All the thrust of a small actuator passes through this part, which must also measure it. Distances run rearward from its front face.

- Inside: a deep groove bearing, 6 mm outside, from 0 to 1.8; thrust bearings, 6 outside, from 2.0 to 5.0 and from 5.8 to 8.8. They press toward each other with 200 N either way, 560 in a shock. A 2.5 shaft runs through.
- Outside: the barrel's bore is 7.2 and steps to 8.0 at 7.7, which is the seat for pulls.
- Behind: a steel gear ring bears from 8.4 and has a 6.8 socket, 1.85 deep. The two must not turn on each other.
- Two foil gauges, 1.5 long and 0.1 thick, each reaching 140° round. Signal at least 0.5 mV/V at 200 N.
- A rubber stop, 7 x 5.4, strikes the front face.

Strain is what I'm after, so I choose aluminium: steel would strain a third as much. 7075 gives the strength for a thin wall.

The thrust bearings meet on a web 0.8 mm thick. From there the only way to the barrel is a wall 1.9 long, 6.65 outside and 6.04 inside. Its 6.1 mm² carry 33 MPa at 200 N and strain by 460 millionths, which gives two opposite half bridges about 0.6 mV/V. A 560 N shock makes 92 MPa. The wall lies 0.275 inside the bore, so the gauges clear it.

The wall ends in a rim, 7.96 across and 0.7 thick, held between the barrel's step and the gear ring. A 6.83 spigot is pressed into the ring's socket and stops turning.

In front, the 6.02 pocket leaves room to bond in the deep groove bearing flush, so the stop meets one broad face. Everything is turned in two chuckings.

CAD program (CadQuery, mm):

```python
"""Force sleeve. All thrust passes from the web through the thin gauged wall to the rim."""

import cadquery as cq

STROKE = 20
FIT = 0.04
PRESS = 0.03
BOND = 0.02
EDGE = 0.1
ROD_WEB = 0.7
ROD_SOCKET_L = 3.2
CAP_X = 11
RETAINER_OUT = 0.9
RETAINER_LIP = 0.4
GLAND_L = 1
BUSH_L = 3.5
BUSH_X = CAP_X - RETAINER_OUT + RETAINER_LIP + GLAND_L
SEAT_D = 8
DAMPER_T = 0.5
ROD_HEAD_X = BUSH_X + BUSH_L + STROKE + DAMPER_T
NUT_X = ROD_HEAD_X + ROD_WEB
SLIDER_L = 3
NUT_FLANGE_L = 0.75
NUT_L = ROD_SOCKET_L + SLIDER_L + NUT_FLANGE_L
BEARING_D = 6
RADIAL_L = 1.8
THRUST_L = 3
SHIM_T = 0.2
WEB_T = 0.8
WEB_BORE = 2.8
SLEEVE_X = NUT_X + NUT_L + DAMPER_T
RADIAL_X, RADIAL_SEAT_D = SLEEVE_X, BEARING_D + BOND  # the outer ring is bonded in flush, so the rear damper meets one broad face and spares the balls
THRUST_X = RADIAL_X + RADIAL_L + SHIM_T
WEB_X = THRUST_X + THRUST_L
SLEEVE_D, GAUGE_WALL_D, GAUGE_ZONE_L, RIM_L = 7, 6.65, 1.9, 0.7
SPIGOT_D, SPIGOT_L = 6.8, 0.7  # pressed into the ring gear, which keys it
RIM_X = WEB_X + WEB_T + GAUGE_ZONE_L
RING_X = RIM_X + RIM_L


def half_section(*points):
    """The half section of a turned piece, as (diameter, z)."""
    return cq.Workplane("XZ").polyline([(d / 2, z) for d, z in points]).close()


SLEEVE_L = RING_X + SPIGOT_L - SLEEVE_X

web, rim, d, spigot, pocket = WEB_X - SLEEVE_X, RIM_X - SLEEVE_X, SEAT_D - FIT, SPIGOT_D + PRESS, BEARING_D + FIT

result = half_section(
    (RADIAL_SEAT_D + 2 * EDGE, 0), (SLEEVE_D - 2 * EDGE, 0), (SLEEVE_D, EDGE), (SLEEVE_D, web + WEB_T),
    (GAUGE_WALL_D, web + WEB_T), (GAUGE_WALL_D, rim), (d, rim), (d, rim + RIM_L), (spigot, rim + RIM_L), (spigot, SLEEVE_L - EDGE),
    (spigot - 2 * EDGE, SLEEVE_L), (pocket, SLEEVE_L), (pocket, web + WEB_T), (WEB_BORE, web + WEB_T), (WEB_BORE, web),
    (RADIAL_SEAT_D, web), (RADIAL_SEAT_D, EDGE),
).revolve(360, (0, 0, 0), (0, 1, 0))
```
